We need a bar that pulls a mast seat against a rectangular tube in the back of a wearable arm support. Two are used in each product, so 200 a year.

The tube is 30 mm wide and 20 mm deep, with a 2 mm aluminium wall. The bar lies across its front face; the seat is on the rear face. Two M4 screws pass beside the tube, 19 mm either side of its middle, with their heads on the bar. Each is tightened to about 2.5 kN, and the arms' load adds nothing beyond that.

The tube is highly stressed just here, so the bar must not mark it. The next bar is 32 mm away along the tube. Dry indoor use.

Each screw pulls 4 mm outside the tube's edge, so the bar bends there with 2,500 N × 4 mm = 10,000 N mm. A section 12 mm wide and 6 mm thick has 72 mm³, which gives 139 MPa. 7075-T6 carries that with ample margin.

The bar is 46 mm long, 4 mm past each screw's centre, with 4 mm corner radii. The holes are 4.5 mm and plain, so the screws can draw the bar down evenly. They begin 1.75 mm outside the tube's edge, where the bending has already fallen, so they do not weaken the worst section.

Its face on the tube is flat and 12 mm wide, to spread the clamping along the wall. It is milled from bar and tumbled, which breaks the edges so that they do not notch the tube.

CAD program (CadQuery, mm):

```python
"""Core clamp."""

import cadquery as cq

LEFT, RIGHT = -1, 1
SIDE = {LEFT: "left", RIGHT: "right"}
CLEAR = {2.5: 2.9, 3: 3.4, 4: 4.5, 5: 5.5}
CLAMP_W = 46
CLAMP_T = 6
CLAMP_SCREW = 19
SEAT_FOOT = 12

result = (
    cq.Workplane("XY")
    .box(CLAMP_W, SEAT_FOOT, CLAMP_T, centered=(True, True, False))
    .edges("|Z")
    .fillet(4)
    .faces(">Z")
    .workplane(origin=(0, 0, CLAMP_T))
    .pushPoints([(side * CLAMP_SCREW, 0) for side in SIDE])
    .hole(CLEAR[4])
)
```
